This buckle carries a camera case on a helmet base, outdoors and in salt water; we need 100,000 a year. Datum: its underside, below the tilt axis, with x to the rear and z up.

The base has a channel 28 mm wide and 4 high from x -18.9 to 7.1, lips 25 apart above it, and a centre rail 8 wide and 5 high. The buckle slides in forwards, clicks home, and comes out when pinched with one hand.

The tilt axis runs across at z 15.7. The case brings two 3 mm fingers there, 6.15 between centres and 15 across their ends, on an M5 bolt. On one side the bolt's cap nut (8 mm hexagon, 4 high, 7.6 dome) must stay captive. On the other, a 10.5 mm sleeve clamps the stack with about 110 N. Case and camera pull with 13 N, 33 mm above the axis.

The catch has to flex and the fingers have to clamp, so I mould the whole piece in polycarbonate. Rails 27.6 mm across run under the lips. Two arms end in barbs 31 across, so each bends 1.5 mm to pass the channel. From root to barb is 21.1 mm, and the arm tapers from 2.4 to 2 mm. As a plain beam it sees 1.5 x 2300 x 2.4 x 1.5 / 21.1² = 28 MPa against a yield of 62, and somewhat more where a rail stiffens it. The deck, 1.6 mm inside the arms, stops a hard pinch.

Shoulders at x 7.4 end the travel. Three 3 mm fingers at 6.15 pitch leave 3.15 slots for the case. The nut sits in an 8.15 hexagon pocket, moulded open to the end of the boss, because the nut's 9.2 mm corners can't pass the 7.9 opening that the finished rim leaves. The boss runs 0.95 mm past the nut's hexagon. Once the nut is in, heat-staking presses this to a 0.8 mm rim over its corners; the other 0.15 mm supplies the 7 mm³ that the stake folds inwards. The underside is cored to clear the centre rail and keep the walls even.

CAD program (CadQuery, mm):

```python
"""Buckle."""

import cadquery as cq
from math import acos, atan2, cos, hypot, pi, radians, sin, sqrt, tan

taper = 1
fine_taper = 0.6
collar_w = 70
pivot_z, finger_r, finger_t, finger_slot, finger_hole = 15.7, 7.5, 3, 3.15, 5.2
finger_pitch = finger_t + finger_slot
buckle_finger_foot = 17
nut_y = finger_pitch + finger_t / 2
knob_y = nut_y - 0.1
nut_boss_d, nut_boss_l, nut_pocket_af = 11.8, 4.95, 8.15  # as moulded; staking shortens the boss by 0.15
sleeve_d = 10.5
tip_x, barb_x, stop_x, tail_x = -30.5, -19.1, 7.4, 18.4
tip_y, arm_y, rail_y, buckle_y = 10, 11.5, 13.8, 15.5
grip = [(tip_x + 0.2, tip_y - 0.3), (-23.3, 12.9), (barb_x + 0.5, 12.3), (-15, arm_y)]
barb = [(tip_x, tip_y), (-24.6, 13.8), (barb_x, buckle_y)]
tail = [(stop_x, buckle_y), (13, 13.6), (tail_x, 7.5)]
buckle_top = [(tip_x, 7.5), (-22, 7.7), (-14, 9), (-7, 9.4), (0, 8.9), (11, 7.1), (15.6, 4.6), (tail_x + 0.1, 1)]
rail_x, rail_h, deck_h, tongue_x, tongue_round, buckle_round = -7.8, 3.8, 7.4, -25, 4, 0.5
rail_gap, rail_round = (-4.6, 2.2), 1.5  # the arm bends where its rail is broken
tongue_y, deck_y, jaw_y, grip_t, root_x, buckle_wall = 6.5, 7.9, 8.4, 2.2, 2, 2.2
arm_t, arm_neck_t, arm_stop_x = 2.4, 2, -14.5  # the tapered arm stops on the deck once its barb is free


def edge(*points):
    """A line through two points or an arc through three."""
    points = [cq.Vector(p) for p in points]
    return cq.Edge.makeThreePointArc(*points) if len(points) == 3 else cq.Edge.makeLine(*points)


def bend(start, end, way):
    """An arc that leaves its start along x."""
    arc = cq.Edge.makeTangentArc(cq.Vector(start), cq.Vector(way, 0, 0), cq.Vector(end))
    return [start, arc.positionAt(0.5).toTuple()[:2], end]


def rounded(before, corner, after, radius):
    """The arc that rounds a corner."""
    corner = cq.Vector(corner)
    a, b = [(cq.Vector(p) - corner).normalized() for p in (before, after)]
    half = a.getAngle(b) / 2
    reach = radius / tan(half)
    steps = [a * reach, (a + b).normalized() * (radius / sin(half) - radius), b * reach]
    return [(corner + step).toTuple()[:2] for step in steps]


def prism(half, length, angle=taper):
    """Raises a symmetric outline from the XY plane, with draft.

    Its half with y > 0 is given clockwise, as corners [p] and arcs [p, q, r], which lines join.
    """
    pieces = half + [[(x, -y) for x, y in reversed(piece)] for piece in reversed(half)]
    base = []
    for piece, following in zip(pieces, pieces[1:] + pieces[:1]):
        if len(piece) == 3:
            base.append(edge(*piece))
        if piece[-1] != following[0]:
            base.append(edge(piece[-1], following[0]))

    up, inset = cq.Vector(0, 0, 1), length * tan(radians(angle))
    corners = []
    for before, after in zip(base[-1:] + base[:-1], base):
        a, b = before.tangentAt(1).cross(up), after.tangentAt(0).cross(up)
        corners.append(after.positionAt(0) + (a + b) * (inset / (1 + a.dot(b))) + up * length)

    # flat walls on the lines, ruled walls on the arcs
    top, walls = [], []
    for e, start, end in zip(base, corners, corners[1:] + corners[:1]):
        if e.geomType() == "LINE":
            top.append(edge(start, end))
            outline = cq.Wire.makePolygon([e.positionAt(0), e.positionAt(1), end, start], close=True)
            walls.append(cq.Face.makeFromWires(outline))
        else:
            middle = e.positionAt(0.5) + e.tangentAt(0.5).cross(up) * inset + up * length
            top.append(edge(start, middle, end))
            walls.append(cq.Face.makeRuledSurface(e, top[-1]))
    ends = [cq.Face.makeFromWires(cq.Wire.assembleEdges(edges)) for edges in (base, top)]
    return cq.Workplane(obj=cq.Solid.makeSolid(cq.Shell.makeShell(walls + ends)))


def plate(y):
    """A finger with a round end and straight flanks, whose two faces have draft."""
    foot_x, foot_z = buckle_finger_foot / 2, deck_h - 1
    drop = pivot_z - foot_z
    a = acos(finger_r / hypot(foot_x, drop)) - atan2(drop, foot_x)
    flank_x, flank_z = finger_r * cos(a), pivot_z + finger_r * sin(a)
    low, high = foot_z - 1, pivot_z + finger_r + 1
    low_t, high_t = [finger_t / 2 - (z - pivot_z) * tan(radians(fine_taper)) for z in (low, high)]
    wedge = (
        cq.Workplane("YZ", origin=(-foot_x - 1, 0, 0))
        .polyline([(y - low_t, low), (y + low_t, low), (y + high_t, high), (y - high_t, high)])
        .close()
        .extrude(2 * foot_x + 2)
    )
    return (
        cq.Workplane("XZ", origin=(0, y + finger_t, 0))
        .moveTo(-foot_x, foot_z)
        .lineTo(foot_x, foot_z)
        .lineTo(flank_x, flank_z)
        .threePointArc((0, pivot_z + finger_r), (-flank_x, flank_z))
        .close()
        .extrude(2 * finger_t)
        .intersect(wedge)
        .faces("<Y or >Y")
        .edges()
        .fillet(buckle_round)
    )


def cross_hole(d, y=0, length=collar_w):
    return cq.Workplane("XZ", origin=(0, y + length / 2, pivot_z)).circle(d / 2).extrude(length)


def buckle_side():
    half = (
        cq.Workplane("XZ")
        .spline(buckle_top)
        .lineTo(buckle_top[-1][0], -1)
        .lineTo(tip_x - 2, -1)
        .lineTo(tip_x - 2, buckle_top[0][1])
        .close()
        .extrude(buckle_y + 1)
    )
    return half.union(half.mirror("XZ"), clean=False)


def buckle_gap():
    """From above, the forked gap that frees the two spring arms from the tongue."""
    inside = [(tip_x + grip_t, jaw_y), *[(x, y - grip_t) for x, y in grip[1:3]]]
    straight, root = (grip[3][0], arm_y - arm_neck_t), (root_x, arm_y - arm_t)
    return [
        [(tip_x - 1, jaw_y)],
        inside,
        bend(straight, inside[-1], -1)[::-1],
        bend(root, (root_x, deck_y), 1),
        [(arm_stop_x, deck_y)],
        [(arm_stop_x - deck_y + tongue_y, tongue_y)],
        [(tongue_x, tongue_y)],
    ]


def buckle_rail():
    """From above, the rail along one side; it runs into the arm with round corners."""
    root_y, (gap_front, gap_rear) = arm_y - 0.15, rail_gap
    start, front = (rail_x - rail_round, root_y), (rail_x + 1, rail_y)
    front_end, rear = (gap_front - 0.3, rail_y), (gap_rear + 1, rail_y)
    return [
        [start],
        rounded(start, (rail_x, root_y), front, rail_round),
        [front],
        [front_end],
        rounded(front_end, (gap_front, root_y), (gap_rear, root_y), rail_round),
        rounded((gap_front, root_y), (gap_rear, root_y), rear, rail_round),
        [rear],
        [(stop_x + 1, rail_y)],
    ]


def buckle_coring():
    """The groove for the base's centre rail, which widens under the fingers and the tail."""
    w, high = buckle_wall, deck_h - buckle_wall
    steps = [(tongue_x - 1, tongue_y), (-finger_r, deck_y), (root_x + 1 + w, arm_y), (stop_x + w, tail[1][1])]
    side = (
        cq.Workplane("XZ", origin=(0, buckle_y, 0))
        .polyline([(tip_x, 0), (tail[1][0] + 1.1, 0), (tail[1][0] + 1, high - 2), (stop_x + w, high), (tip_x, high)])
        .close()
        .extrude(2 * buckle_y)
    )
    grooves = []
    for x, y in steps:
        front, rear = (x, y - w), (tail_x, y - w)
        outline = [rounded((x, 0), front, rear, 1), rounded(front, rear, (tail_x, 0), 1)]
        grooves.append(prism(outline, high).intersect(side))
    return grooves


# grips, arms and tail
outline = [grip[:3], bend(grip[3], grip[2], -1)[::-1], [(stop_x, arm_y)], tail]
buckle = (
    prism(outline, deck_h + 3, fine_taper)
    .intersect(buckle_side())
    .faces("%EXTRUSION")
    .edges()
    .fillet(buckle_round)
)

# barbs and rails, which run in the base's grooves
buckle = (
    buckle.union(prism([barb], rail_h))
    .union(prism(buckle_rail(), rail_h))
    .cut(prism(buckle_gap(), deck_h + 3, fine_taper))
)

# the tongue with its round nose, and the floor between the fingers
nose = tongue_round * (1 - sqrt(0.5))
above_tongue = (
    cq.Workplane("XZ", origin=(0, deck_y + 0.5, 0))
    .moveTo(tongue_x, deck_h - tongue_round)
    .threePointArc((tongue_x + nose, deck_h - nose), (tongue_x + tongue_round, deck_h))
    .lineTo(-finger_r, deck_h)
    .lineTo(1 - finger_r, pivot_z)
    .lineTo(tongue_x - 1, pivot_z)
    .lineTo(tongue_x - 0.5, deck_h - tongue_round)
    .close()
    .extrude(2 * (deck_y + 0.5))
)
above_floor = cq.Workplane("XY", origin=(0, 0, deck_h)).box(
    2 * tail_x, 2 * finger_pitch, deck_h, centered=(True, True, False)
)
buckle = buckle.cut(above_tongue).cut(above_floor)
for groove in buckle_coring():
    buckle = buckle.cut(groove)

# fingers, the nut's boss, open until its rim is heat-staked over the nut, and the sleeve's seat
for k in (-1, 0, 1):
    buckle = buckle.union(plate(k * finger_pitch))
boss_l = finger_t / 2 + nut_boss_l
boss = cq.Solid.makeCone(
    nut_boss_d / 2,
    nut_boss_d / 2 - boss_l * tan(radians(taper)),
    boss_l,
    cq.Vector(0, finger_pitch, pivot_z),
    cq.Vector(0, 1, 0),
)
nut_pocket = (
    cq.Workplane("XZ", origin=(0, nut_y + nut_boss_l + 1, pivot_z))
    .polygon(6, nut_pocket_af / cos(pi / 6))
    .extrude(nut_boss_l + 1)
)
buckle = (
    buckle.union(cq.Workplane(obj=boss))
    .cut(nut_pocket)
    .cut(cross_hole(sleeve_d + 0.5, -knob_y - 0.5, 1))
    .cut(cross_hole(finger_hole))
)

result = buckle
```
